- Shields a small scanning sensor from things that fall or are set down on it, at each front corner of a pallet truck.
- Datum: centreline, back wall's rear face (distances run ahead of it), floor.
- Sensor: 60 x 60 mm, centred 372 out and 183 ahead. Its window spans 138 to 158 high and its top is at 162.
- The sensor slides in from the front, under the roof.
- The roof is welded to the body's shell: side face 330 out, with a 40 mm radius at the front corner. Without the radius, side and front face would meet 198 ahead; the front face slants from there to 226 ahead at 110 out.
- A post stands behind, its front edge 130 ahead. The bumper reaches 425 out.
- The left corner mirrors the right.
- 400 a year, both sides together.

A flat plate is enough, and flatness has a second use: turned over, the same blank fits the other side. One drawing serves all 400.

It is laser-cut from 3 mm S355. Its underside lies at 165 mm, 3 mm over the sensor's top. The sensor can slide in, and its window stays free.

The plate reaches 408 mm out and from 140 to 222 mm ahead. So it overhangs the sensor by 6 mm at the side, 9 at the front and 13 behind, yet stays 17 mm inside the bumper's side and 10 mm clear of the post.

The inner edge follows the shell's side and corner with a 0.2 mm weld gap, so the seam turns round the corner and holds the plate in two directions. The outer corners have radii of 12 to 25 mm, and tumbling breaks the edges that a hand can touch.

The part in build123d (millimetres):

```python
"""Lidar roof, as it lies at the right corner.

x runs out from the centreline, y is negative ahead of the back wall's rear face, and z = 0 is the underside, 165 over the floor."""

import math
from build123d import *

WALL_T = 15  # the back wall's rear face is y = 0
SHELL_X = 330
SHELL_T = 2
SHELL_NOSE = -226
SHELL_FLAT = 110
SHELL_CORNER_Y = -198
SHELL_PATH = [(-SHELL_X, -WALL_T), (-SHELL_X, SHELL_CORNER_Y, 38), (-SHELL_FLAT, SHELL_NOSE, 400), (SHELL_FLAT, SHELL_NOSE, 400), (SHELL_X, SHELL_CORNER_Y, 38), (SHELL_X, -WALL_T)]
ROOF_T = 3


def polar(radius, angle, centre=(0, 0)):
    return (centre[0] + radius * math.cos(math.radians(angle)), centre[1] + radius * math.sin(math.radians(angle)))


def heading(a, b):
    return math.degrees(math.atan2(b[1] - a[1], b[0] - a[0]))


def turn_at(path, k):
    """The angle by which a path turns to the left at its corner k."""
    a, b, c = path[k - 1], path[k], path[(k + 1) % len(path)]
    return (heading(b, c) - heading(a, b) + 180) % 360 - 180


def sheet_face(path, t, far=False):
    """A face of sheet that lies to the left of the path; a third number is the inside radius of a bend."""
    out = []
    for k, p in enumerate(path):
        turn = turn_at(path, k) if 0 < k < len(path) - 1 else 0
        way = heading(path[k - 1], p) if k else heading(p, path[1])
        point = polar(t * far / math.cos(math.radians(turn / 2)), way + turn / 2 + 90, p)
        out.append((*point, p[2] + t * ((turn > 0) != far)) if len(p) > 2 else point)
    return out


def rounded_corner(path, k):
    """Start, middle and end of the arc at corner k."""
    p, turn = path[k], turn_at(path, k)
    way, half = heading(path[k - 1], p), math.radians(abs(turn) / 2)
    reach, sag = p[2] * math.tan(half), p[2] * (1 / math.cos(half) - 1)
    return polar(-reach, way, p), polar(sag, way + turn / 2 + math.copysign(90, turn), p), polar(reach, way + turn, p)


class Outline(BaseSketchObject):
    """A polygon; a corner with a third number is rounded to that radius."""

    def __init__(self, *corners, mode=Mode.ADD):
        arcs = [rounded_corner(corners, k) if len(p) > 2 else (p,) for k, p in enumerate(corners)]
        edges = []
        for arc, following in zip(arcs, arcs[1:] + arcs[:1]):
            if len(arc) == 3:
                edges.append(Edge.make_three_point_arc(*arc))
            edges.append(Edge.make_line(arc[-1], following[0]))
        face = Face(Wire(edges))
        super().__init__(face if face.normal_at().Z > 0 else -face, mode=mode)


SHELL_ROOM = sheet_face(sheet_face(SHELL_PATH, SHELL_T)[::-1], 0.2, far=True)  # the shell's outline, with a weld gap

with BuildPart() as roof:
    with BuildSketch():
        Outline((305, -190), (328, -222, 12), (408, -222, 25), (408, -140, 15), (305, -140))
        Outline(*SHELL_ROOM, mode=Mode.SUBTRACT)
    extrude(amount=ROOF_T)

result = roof.part
```
